A pair of angular-contact bearings takes the thrust of a ball screw in a shake table. This part keeps their outer rings in the housing.

- Housing: bore 32 mm H7, 21 mm deep, with four M3 threads on a 40 mm circle.
- Bearings: the pair is 20 mm wide, but may be up to 0.5 mm under. Outer rings are 25.6 mm inside; inner rings are 18.4 mm outside and turn.
- A 17 mm collar of the screw turns in the middle, at up to 3,140 rpm.
- Braces stand 25.4 mm to each side of the axis.
- In an emergency stop the ball nut, 33.3 mm across, comes within 6.2 mm of the housing's face.
- Load: 2.8 kN outward from the bearings, in such a stop with the table empty; with the largest payload it is 2.3 kN.
- Dry indoor use, 100 a year.

The cover must press on the bearings and never on the housing, even when the pair is narrow. Its spigot is 1.8 mm long and the bearings lie 1.0 mm below the housing's face, so the flange stands 0.8 mm off. With a pair 0.5 mm under width, 0.3 mm is still left to tighten.

The spigot is 31.92 mm across, an easy fit in the bore, and is recessed to 27 mm so that it touches only the outer ring. A 21 mm hole clears the inner ring and the collar.

The 50 mm flange just passes between the braces. It is 4 mm thick, so its face stands 4.8 mm from the housing and the nut still clears it by 1.4 mm. Countersunk M3 screws keep their heads out of that gap; each carries about 700 N.

It is a round part, so it is turned from 6061, and the screw holes are drilled afterwards.

CAD program (CadQuery, mm):

```python
"""Bearing cover."""

import cadquery as cq

EDGE = 0.5
CLEAR = {3: 3.4, 4: 4.5, 5: 5.5, 6: 6.6}
SINK_D = 6.9  # for ISO 10642 M3
BEARING_D = 32
SHOULDER_D = 27
SPIGOT_L, COVER_D, COVER_T, COVER_PCD, COVER_BORE, PILOT_PLAY = 1.8, 50, 4, 40, 21, 0.08

cover = (
    cq.Workplane("XY")
    .circle(COVER_D / 2)
    .extrude(COVER_T)
    .faces(">Z")
    .edges()
    .chamfer(EDGE)
    .faces("<Z")
    .workplane()
    .circle((BEARING_D - PILOT_PLAY) / 2)
    .extrude(SPIGOT_L)
    .faces("<Z")
    .edges()
    .chamfer(0.3)
)

cover = (
    cover.faces("<Z")
    .workplane()
    .circle(SHOULDER_D / 2)
    .cutBlind(-SPIGOT_L)
    .faces(">Z")
    .workplane()
    .hole(COVER_BORE)
)

cover = (
    cover.faces(">Z")
    .workplane()
    .polarArray(COVER_PCD / 2, 45, 360, 4)
    .cskHole(CLEAR[3], SINK_D, 90)
)

result = cover
```
